When a robot's tool shaft reaches the bottom of its stroke, a collar on it comes down on this piece. It must put a fixed stop face 51 mm above the bearing of the turning screw nut.

Datum is the top of the bearing's standing outer ring, 54 mm outside, with six M3 screw holes on a 48 mm circle. Inside it the nut turns: a 35 mm shoulder lies level with the datum, and above it a 32.5 mm spigot rises 10 mm. Nothing may touch these. The 16 mm shaft passes through the middle.

The stop face carries a bonded cushion, 32 mm outside and 17 inside. From 30 mm up, a cover surrounds the piece with a 36 mm bore. A hard stop brings, by estimate, 1.7 kN straight down. 500 are needed each year.

The load must reach the standing ring without touching the nut, so the shape is a bell with a tube on top. All of it is round, and I turn it from a sawn slug of 6061-T6.

The foot is a 54 mm flange, 5 mm thick, with six 3.4 mm holes. A relief 38 mm across and 1.5 deep lifts it clear of the turning shoulder. The bell is bored 34 mm to a depth of 11.5, which leaves 0.75 mm round the spigot and 1.5 above it. Its outside is 40 mm, so the screw heads on the 48 mm circle still clear it.

A cone then narrows the outside to 32 mm, the cushion's size, with 2 mm of air inside the cover. The bore there is 17 mm. The weakest ring, 40 by 34 mm, has 349 mm², so 1.7 kN gives 5 MPa. Clearances set the walls, not strength.

The model, in OpenSCAD:

```openscad
// Stop sleeve. It stands on the nut's outer ring, clear of the turning nut, and is the lower stop of the stroke.

$fn = 96;
eps = 0.01;

ARM_Z = 193;
LIFT_UP = 10;
LIFT_DOWN = 140;
OVERTRAVEL = 4;
J3_STOPS = [-LIFT_DOWN - OVERTRAVEL, LIFT_UP + OVERTRAVEL];
CLEAR_M3 = 3.4;

NUT_FLANGE_D = 54;
NUT_FLANGE_T = 4;
NUT_CIRCLE = 48;
SCREW_SEAT_Z = 68;
NUT_HOLES = 6;
HIGH_COLLAR_Z = 466;
STROKE_BUFFER_D = 32;
STROKE_BUFFER_T = 6;
SHAFT_ROOM = 17;
SLEEVE_T = 5;
SLEEVE_BELL = [40, 34, 11.5];
SLEEVE_RELIEF = [38, 1.5];

SLEEVE_Z = SCREW_SEAT_Z + NUT_FLANGE_T;
SLEEVE_L = HIGH_COLLAR_Z + J3_STOPS[0] - STROKE_BUFFER_T - ARM_Z - SLEEVE_Z;

outer = SLEEVE_BELL[0];
inner = SLEEVE_BELL[1];
deep = SLEEVE_BELL[2];

// Revolves a profile of [diameter, z] about the upright axis.
module turned(profile) {
    rotate_extrude()
        polygon([for (p = profile) [p[0] / 2, p[1]]]);
}

module circle_of(count, d) {
    for (k = [0 : count - 1])
        rotate([0, 0, k * 360 / count])
            translate([d / 2, 0, 0])
                children();
}

difference() {
    turned([
        [inner, 0],
        [NUT_FLANGE_D, 0],
        [NUT_FLANGE_D, SLEEVE_T],
        [outer, SLEEVE_T],
        [outer, deep + 2],
        [STROKE_BUFFER_D, deep + 6],
        [STROKE_BUFFER_D, SLEEVE_L],
        [SHAFT_ROOM, SLEEVE_L],
        [SHAFT_ROOM, deep],
        [inner, deep]
    ]);

    translate([0, 0, -eps])
        cylinder(d = SLEEVE_RELIEF[0], h = SLEEVE_RELIEF[1] + eps);

    circle_of(NUT_HOLES, NUT_CIRCLE)
        translate([0, 0, -eps])
            cylinder(d = CLEAR_M3, h = SLEEVE_T + 2 * eps);
}
```
